- **Job:** the flexible, gas-tight wall of a short vacuum hose, between two rigid end flanges of stainless 304.
- **Flanges:** distances are from mid-length, alike both ways. Each has a 40.4 mm bore from 76 to 87.5 mm, with 30° cones opening to 41.4 mm at the inner end and 40.9 mm at the outer end. A centring ring comes in as far as 88 mm. The joint is made from the outer end and must not flex.
- **Room:** passes a 62 mm hole; clear bore at least 35 mm.
- **Fitting movement:** 18 mm shorter, 7 mm longer or a 60° bend, one at a time. Afterwards, ±0.3 mm of shake for years.
- **Pressure:** full vacuum to 0.4 bar gauge.
- **End force:** at most 350 N, pressure included.
- **Mass:** at most 140 g.
- **Service:** air and inert gases, 120 °C bakes, helium-tight.
- **Quantity:** 5,000 a year.

Movement wants a thin wall and many folds; helium wants few welds. One ply of stainless 304, hydroformed from seam-welded tube, gives both and welds readily to the flanges.

There are 32 folds at 4.7 mm pitch, filling 150.4 of the 152 mm between the flanges. Shortening by 18 mm closes each by 0.56 mm, out of a 2.15 mm gap. They are 54 mm outside and 41 mm inside, with round crests and roots to avoid creases.

The wall is 0.2 mm. At 0.25 mm the part would weigh about 150 g, over the limit, and be nearly twice as stiff. One atmosphere bends the 6.3 mm deep fold wall to about 50 MPa.

Each end runs on as a plain cuff with a 40 mm bore. Its 30° step stops against the flange, and its flared end puts the weld 12 mm from the first root, where the flange backs the wall. Rolling thins the cuffs to about 0.15 mm and needs a trial for wrinkles.

CAD program (build123d, mm):

```python
"""Bellows. One ply, with its first crest one pitch above z = 0 and its mid-length at z = 77.55."""

from math import radians, tan
from build123d import *

LENGTH = 180  # seal face to seal face
RECESS_DEPTH = 2.5
FLANGE_L = 14
FOLD_D = 54
ROOT_D = 41
FOLDS = 32
PITCH = 4.7
PLY = 0.2
FOLD_R = PITCH / 4  # crest and root, at the middle of the ply
FLANK = (FOLD_D - ROOT_D) / 2 - PLY - 2 * FOLD_R
FOLDED_L = FOLDS * PITCH
MIDDLE = (FOLDED_L + PITCH) / 2
BORE = 40
CUFF_D = BORE + 2 * PLY  # drawn at the full ply, which rolling thins by up to 0.05 inside the flange
STEP = (ROOT_D - BORE) / 2
FLARE = 0.25
CONE = 30  # of step and flare, from the axis
CONE_R = 1
STEP_L, FLARE_L = STEP / tan(radians(CONE)), FLARE / tan(radians(CONE))
SEAT = [(CUFF_D / 2 + STEP, FLANGE_L), (CUFF_D / 2, FLANGE_L - STEP_L),
        (CUFF_D / 2, RECESS_DEPTH + FLARE_L), (CUFF_D / 2 + FLARE, RECESS_DEPTH)]  # radius, depth from the seal face

# One fold, from root to root
with BuildSketch() as fold:
    with BuildLine():
        root = JernArc(((ROOT_D + PLY) / 2, -PITCH / 2), (0, 1), FOLD_R, -90)
        rise = PolarLine(root @ 1, FLANK, 0)
        crest = JernArc(rise @ 1, rise % 1, FOLD_R, 180)
        fall = PolarLine(crest @ 1, FLANK, 180)
        JernArc(fall @ 1, fall % 1, FOLD_R, -90)
    trace(line_width=PLY)

# One cuff, from the last root through the flange's seat
with BuildSketch() as cuff:
    with BuildLine():
        FilletPolyline((ROOT_D / 2 + PLY, FOLDED_L / 2), *[(r, LENGTH / 2 - z) for r, z in SEAT], radius=CONE_R)
        offset(amount=PLY, side=Side.LEFT)
    make_face()

# The row of folds between two cuffs
with BuildPart() as bellows:
    with BuildSketch(Plane.XZ.shift_origin((0, 0, MIDDLE))):
        add(cuff.sketch)
        mirror(about=Plane.XZ)
        with GridLocations(0, PITCH, 1, FOLDS):
            add(fold.sketch)
    revolve(axis=Axis.Z)

result = bellows.part
```
